- Centre of a launch stand, on which a drone waits nose up before it takes off.
- Joins four 170 mm legs and one 43 mm upright peg, all of 5 mm carbon rod.
- Datum: the drone's tail tip, 7.6 mm across. The peg enters it by 12 mm, on the axis, and lifts out freely.
- An aerial hangs from the tail to 10 mm below the tip and 14 mm off the axis, and must not be touched.
- The drone weighs 7.0 N, with its centre of mass at most 272 mm above the tip. It must not tip over on ground sloping 10°.
- Stands on hard ground and is thrown into a case between races.
- 300 a year.

Tipping decides the legs' angle. At 55° from the upright their feet reach 149 mm from the axis, and the edge of the square between them is 105 mm out. The centre of mass is at most 382 mm above the floor, so the stand tips at 15°, not 10.

Slanting sockets all round would need a mould with several slides, so the hub is printed in PA12 powder. Each socket is 10 mm across with a 5.2 mm bore, and holds 37 mm of its leg in glue. A 4 mm web ties it to the central column.

The column takes 25 mm of the peg and leaves 14 mm standing above the hub. With 12 mm of that in the tail, the tip hovers 2 mm above the hub. The craft is set down so that its aerial hangs in the open quarter between two legs.

CAD program (FreeCAD, mm):

```python
"""Stand hub. Four sockets for the legs, each on a web to the column that holds the peg.
Z is up; the origin is where the legs' axes meet, 4 mm below the drone's tail tip."""

import math
import FreeCAD as App
import Part
from FreeCAD import Vector

LEAD_IN = 0.4
FIN_ANGLE = 45
LEG_ANGLE = 55
PEG_TOP = 16
STAND_SOCKET_D, STAND_SOCKET_L, STAND_COLUMN_D, STAND_WEB_T, STAND_TOP, STAND_BOTTOM, STAND_CUP_D = 10, 49, 9, 4, 2, -32, 11
ROD_HOLE_D, LEG_START, PEG_L = 5.2, 12, 43
X, Y, Z = Vector(1, 0, 0), Vector(0, 1, 0), Vector(0, 0, 1)


def polar(r, angle):
    return Vector(r * math.cos(math.radians(angle)), 0, r * math.sin(math.radians(angle)))


def rod_hole(d, depth):
    """A blind hole with a lead-in, from its mouth along +Z."""
    lead_in = Part.makeCone(d / 2 + LEAD_IN, d / 2, LEAD_IN)
    return lead_in.fuse(Part.makeCylinder(d / 2, depth - LEAD_IN, Vector(0, 0, LEAD_IN)))


AFT = App.Rotation(X, 180)
LEGS = [App.Placement(Vector(), App.Rotation(Z, FIN_ANGLE + 90 * k) * App.Rotation(Y, 180 - LEG_ANGLE)) for k in range(4)]

mouth = polar(STAND_SOCKET_L, LEG_ANGLE - 90)
lip = mouth + polar(STAND_SOCKET_D / 2 - 1, LEG_ANGLE - 180)
outline = Part.makePolygon([Vector(0, 0, 0), Vector(0, 0, STAND_BOTTOM), lip, mouth, Vector(0, 0, 0)])
web = Part.Face(outline).extrude(Vector(0, STAND_WEB_T, 0)).translated(Vector(0, -STAND_WEB_T / 2, 0))

hub = Part.makeCylinder(STAND_COLUMN_D / 2, -STAND_BOTTOM, Vector(0, 0, STAND_BOTTOM))
hub = hub.multiFuse([web.rotated(Vector(), Z, FIN_ANGLE + 90 * k) for k in range(4)]).removeSplitter()
socket = Part.makeCylinder(STAND_SOCKET_D / 2, STAND_SOCKET_L)
hub = hub.multiFuse([socket.transformed(leg.toMatrix()) for leg in LEGS]).removeSplitter()
hub = hub.cut(Part.makeBox(4 * STAND_SOCKET_D, 4 * STAND_SOCKET_D, STAND_SOCKET_D,
                           Vector(-2 * STAND_SOCKET_D, -2 * STAND_SOCKET_D, STAND_TOP)))
hub = hub.cut(Part.makeCone(ROD_HOLE_D / 2 + 1, STAND_CUP_D / 2, 2 * STAND_TOP, Vector(0, 0, -STAND_TOP)))  # cup round the peg

leg_hole = rod_hole(ROD_HOLE_D, STAND_SOCKET_L - LEG_START)
for leg in LEGS:
    place = leg * App.Placement(Vector(0, 0, STAND_SOCKET_L), AFT)
    hub = hub.cut(leg_hole.transformed(place.toMatrix()))
peg_hole = rod_hole(ROD_HOLE_D, PEG_L - PEG_TOP - STAND_TOP)
hub = hub.cut(peg_hole.transformed(App.Placement(Vector(0, 0, -STAND_TOP), AFT).toMatrix()))

result = hub.removeSplitter()
Part.show(result)
```
